A laboratory machine shows its state by a light along each side of its roof. Something has to hold that light and protect it from knocks.

Heights are measured down from the top edge of the roof frame's side wall.
- The wall is 2 mm aluminium sheet, 748 mm long. A window in it begins 53 mm down.
- Roof panes lie on the top edge, so nothing may rise above it.
- The light is a self-adhesive bar, 720 x 15 x 3 mm, centred 14 mm down.
- Its 3 mm lead comes through the wall at mid-length behind the light, in a bush of 7.5 mm bore. This is a nylon snap bushing, pushed from inside into a 10 mm hole.
- The machine's side lies 30 mm further out than the wall.
- 300 pieces a year.

The light should sit flush, in a recess that runs the whole length. That is a constant section, and 300 pieces of 748 mm make 224 m a year, enough for a small extrusion die. Milling the same groove into every bar would cost time on each one. 6063 extrudes cleanly and can be welded to the aluminium wall.

The section is 32 mm high and 5 mm thick. Its groove is 16 mm high and 3 mm deep: half a millimetre of room above and below the light, and the light's face level with the rim. A 2 mm floor remains behind it for the adhesive. Below the groove the profile slopes back towards the wall.

After sawing, one 7.5 mm hole is drilled through the floor at mid-length. It continues the bush's bore, and the light covers it. But the floor lies against the wall's outer face, just where the bush's catches should spread, and a 7.5 mm hole leaves them no room. So the roof frame's designer is asked to have the bush cut off 2 mm behind its flange, level with the wall's outer face, and glued in. The rim's floor then lies flat over its cut end.

The part in FreeCAD (millimetres):

```python
"""Side rim. The wall's top edge is at z = 1115 and its outer face at y = 0; the groove opens towards -Y."""

import FreeCAD as App
import Part
from FreeCAD import Vector

ROOF_Z = 1115
FRONT_TOWER_Y = (-345, -305)
REAR_TOWER_Y = (303, 403)


def mid(span):
    return (span[0] + span[1]) / 2


HALO_Y = (FRONT_TOWER_Y[0], REAR_TOWER_Y[1])
RIM_T, RIM_Z, LIGHT_T, LIGHT_Z = 5, (ROOF_Z - 32, ROOF_Z), 3, (ROOF_Z - 22, ROOF_Z - 6)


def rim(half, lead_x):
    """An extrusion round the top of the roof frame, with a groove for the status light."""
    floor, (low, high) = LIGHT_T - RIM_T, RIM_Z
    corners = [(0, low), (floor, low), (-RIM_T, low + 5), (-RIM_T, LIGHT_Z[0]), (floor, LIGHT_Z[0]),
               (floor, LIGHT_Z[1]), (-RIM_T, LIGHT_Z[1]), (-RIM_T, high), (0, high)]
    points = [Vector(-half, y, z) for y, z in corners]
    body = Part.Face(Part.makePolygon(points + points[:1])).extrude(Vector(2 * half, 0, 0))
    top_edge = [e for e in body.Edges if e.CenterOfMass.distanceToPoint(Vector(0, -RIM_T, high)) < 0.01]
    body = body.makeFillet(1, top_edge)
    # continues the bore of the bush, which is cut off level with the wall
    bore = Part.makeCylinder(7.5 / 2, RIM_T, Vector(lead_x, -RIM_T, mid(LIGHT_Z)), Vector(0, 1, 0))
    return body.cut(bore)


def make_side_rim():
    return rim((HALO_Y[1] - HALO_Y[0]) / 2, 0)


result = make_side_rim()
Part.show(result)
```
